Please design the bracket that carries a robot's cantilevered arm on a moving saddle. Datum: centre of the saddle's flat top. The saddle runs left and right; the arm points forward.

- Saddle: M4 threads 22 fore and aft, 24 left and right; two 5 mm dowels 22 fore and aft on the centre line. The bracket must lift off these.
- Arm: a stage 68 high and 41 thick, standing on edge. Its back is 63 left of the datum and its lower edge 24 up. M4 threads in its back lie at −24, 0 and 24 fore and aft, 33 and 83 up.
- At the left end of travel a motor plate reaches 7 above the saddle's top, up to 49 left of the datum.

The worst load is 330 N upwards, 139 forward and 27 right of the datum, each time tips are picked up. We need 200 a year, for indoor use.

Foot and upright leg must stay square under load, so they are one piece, milled from 6061. A welded one would need the same milling afterwards.

The foot is 14 mm thick and 62 mm wide. On its left it rises to a 24 mm step, on which the arm's lower edge rests and is levelled. The leg behind the arm is 20 mm thick. Its six screws are sunk 12 mm from the back.

The motor plate needs room, so the underside is cut 8 mm deep as far as 48 mm left of centre. This clears it by 1 mm and leaves a 16 mm web. The thinnest section is the foot beside the step, 57 mm from the load: 6 × 330 × 57 / (62 × 14²) = 9 MPa in bending. Twisting by 330 × 139 N mm adds about 13 MPa of shear. Both are low for this alloy.

The dowel holes are reamed to 5.02 mm, so the bracket slides off the pins.

The model, in CadQuery:

```python
"""Arm bracket."""

import cadquery as cq

CLEAR = {2: 2.4, 2.5: 2.9, 3: 3.4, 4: 4.5, 5: 5.5}
CAP_HEAD = {2: 3.8, 2.5: 4.5, 3: 5.5, 4: 7, 5: 8.5}

STAGE_W = 68
END_T = 10
SADDLE_L = 62
HORN = 8
SADDLE_HOME = SADDLE_L / 2 + HORN
DOWEL_D = 5
DOWEL_SLIP = DOWEL_D + 0.02
ARM_FOOT_W, FOOT_T, STEP_T, STEP_Y, WEB_T, ARM_LEG_T, ARM_GRIP = 62, 14, 24, -30, 16, 20, 8
CROSS_Y, ARM_Y = 270, 246
HEAD_GRIP = 8

face = ARM_Y - (CROSS_Y + SADDLE_HOME)
back = face - ARM_LEG_T
web_y = 1 - SADDLE_HOME - END_T

bracket = (
    cq.Workplane("YZ")
    .polyline([
        (web_y, 0),
        (SADDLE_L / 2, 0),
        (SADDLE_L / 2, FOOT_T),
        (STEP_Y, FOOT_T),
        (STEP_Y, STEP_T),  # the arm lies on this step
        (face, STEP_T),
        (face, STEP_T + STAGE_W - 3),
        (back, STEP_T + STAGE_W - 3),
        (back, STEP_T - WEB_T),  # clears the motor and its plate
        (web_y, STEP_T - WEB_T),
    ])
    .close()
    .extrude(ARM_FOOT_W / 2, both=True)
)

# Saddle screws and dowels, sunk from the top of the foot
foot_top = cq.Workplane("XY", origin=(0, 0, FOOT_T))
bracket = (
    bracket.copyWorkplane(foot_top)
    .rarray(44, 48, 2, 2)
    .cboreHole(CLEAR[4], CAP_HEAD[4] + 0.6, FOOT_T - HEAD_GRIP, depth=FOOT_T)
)
bracket = (
    bracket.copyWorkplane(foot_top)
    .pushPoints([(-22, 0), (22, 0)])
    .hole(DOWEL_SLIP, depth=FOOT_T)
)

# Arm screws, sunk from the back of the leg
leg_back = cq.Workplane("XZ", origin=(0, back, STEP_T + STAGE_W / 2))
bracket = (
    bracket.copyWorkplane(leg_back)
    .rarray(24, 50, 3, 2)
    .cboreHole(CLEAR[4], CAP_HEAD[4] + 0.6, ARM_LEG_T - ARM_GRIP, depth=ARM_LEG_T)
)

result = bracket
```
